A robot's egg-shaped head shows its face on a display behind a window. Switched off, the face should be plain black; switched on, it must read clearly. Distances run forward from the plane where the head's halves meet.

- The window sits inside the front shell, whose inner face is an ellipsoid with half axes of 139 wide, 112 high and 101.5 deep, centred 6 behind that plane.
- Seen from the front, the shell's opening is an ellipse of 236 x 174.
- The display is 184 x 114, centred, with its front 38 forward.
- A mounting hoop lines the shell up to 22 forward.
- No fixing may show, and guests will wipe and touch it.

60 a year.

Smoked acrylic does both jobs: it hides a dark display and lets a lit one through. It also stands wiping better than most clear plastics. I form it from 3 mm sheet, as the shape is a plain dome with no undercut. The dome has about 1.3 times the area of its flat outline, so the sheet thins to some 2.3 on average; 2 mm sheet would end near 1.5, short of the 2 drawn.

Its outside follows the shell's inner face at 0.15 mm, the glue line, so the shell's edge frames it and nothing else shows.

The dome is cut off flat, 34 forward. There it measures 255 x 206, so it laps behind the opening by nearly 10 mm at the sides and 16 above and below, enough for a bond all round. A flat cut is easy to trim, and it stays 12 ahead of the hoop.

The display's front lies 4 inside that edge. The dome is still about 245 x 197 inside at that depth, so the display's corners clear it.

CAD program (FreeCAD, mm):

```python
"""Face window."""

import FreeCAD as App
import Part
from FreeCAD import Vector

BOND = 0.15  # glue line on formed faces
HEAD = (141.5, 104, 114.5)
HEAD_WALL = 2.5
HEAD_PAST = 6  # each half is cut this far from its widest line, for draft
FACE_WALL = 2
FACE_EDGE = 34


def head_body(less=0):
    """The egg that the half of the head toward +y is cut from."""
    egg = Part.makeSphere(100)
    egg.rotate(Vector(0, 0, 0), Vector(0, 0, 1), -90)  # the seam faces -y
    a, b, c = ((size - less) / 100 for size in HEAD)
    return egg.transformGeometry(App.Matrix(a, 0, 0, 0, 0, b, 0, -HEAD_PAST, 0, 0, c, 0, 0, 0, 0, 1))


front = Part.makeBox(2 * HEAD[0], HEAD[1], 2 * HEAD[2], Vector(-HEAD[0], FACE_EDGE, -HEAD[2]))
window = head_body(HEAD_WALL + BOND).common(front)
window = window.cut(head_body(HEAD_WALL + BOND + FACE_WALL))

result = window
Part.show(result)
```
